Beside a gimbal camera's lens, a motion sensor lies in an open pocket. It needs a cover.

- The pocket's frame is 38 mm wide and 37 mm high. From its centre, the pocket reaches from x = −11 to 16 mm and 15.5 mm up and down.
- Two M2 threads lie at x = −15, y = ±13.5 mm.
- The sensor's lead leaves straight back at x = −1.5, y = 0. Its plug is 5.7 mm across the corners and has to pass, and the lead must not chafe.
- The camera's grip is round and stands 2 mm behind the frame at the edge x = 19 mm. From there it curves away: left of x = 5 mm, at least 11 mm is free behind the frame.
- A plate is screwed to the frame's side at x = −19 mm and reaches back past the cover.
- No load but handling and vibration; dry weather. Make 50 a year.

With 2 mm to the camera's grip, the cover has to be thin and flat. I cut it by laser from 1 mm 5052 sheet and anodise it, which leaves 1 mm free behind it. A printed cover that thin would be floppy.

It measures 37.4 × 37 mm with 1.5 mm corners, a little narrower than the frame so that its edge doesn't stand out at the sides. That leaves 0.3 mm to the plate at x = −19 mm, more than the 0.2 mm that the cover can shift on its screws. Two 2.4 mm holes take the M2 screws. Both lie on the side where the frame is wide enough for a thread; the far edge just rests on the frame.

The lead's hole is 10 mm, for a rubber grommet made for 1 mm sheet. Its 7.5 mm bore passes the 5.7 mm plug, and the rubber keeps the lead off the cut edge.

CAD program (CadQuery, mm):

```python
"""IMU lid. The origin is on the lens axis; the centre of the pocket's frame is at x = -88, y = -2.5. The face at z = 1 lies on the frame."""

import cadquery as cq

CLEAR = {2: 2.4, 2.5: 2.9, 3: 3.4, 4: 4.5}
LID_T = 1
GROMMET_D = 10
IMU_BOX_X = (-107, -69)
IMU_BOX_TOP = 16
IMU_BOX_BOTTOM = -21
IMU_AT = (-85.5, -2.5)
IMU_SOCKET_X = -4
IMU_LID_SCREWS = [(-103, -16), (-103, 11)]


def lid(outline, *holes):
    """A sheet cover; each group of holes is its diameter and its places."""
    cover = outline.extrude(LID_T).edges("|Z").fillet(1.5)
    for d, points in holes:
        cover = cover.cut(cq.Workplane("XY").pushPoints(points).circle(d / 2).extrude(LID_T))
    return cover


IMU_LEAD = (IMU_AT[0] + IMU_SOCKET_X, IMU_AT[1])

outline = (
    cq.Workplane("XY")
    .center(sum(IMU_BOX_X) / 2, (IMU_BOX_TOP + IMU_BOX_BOTTOM) / 2)
    .rect(IMU_BOX_X[1] - IMU_BOX_X[0] - 0.6, IMU_BOX_TOP - IMU_BOX_BOTTOM)
)

result = lid(outline, (CLEAR[2], IMU_LID_SCREWS), (GROMMET_D, [IMU_LEAD]))
```
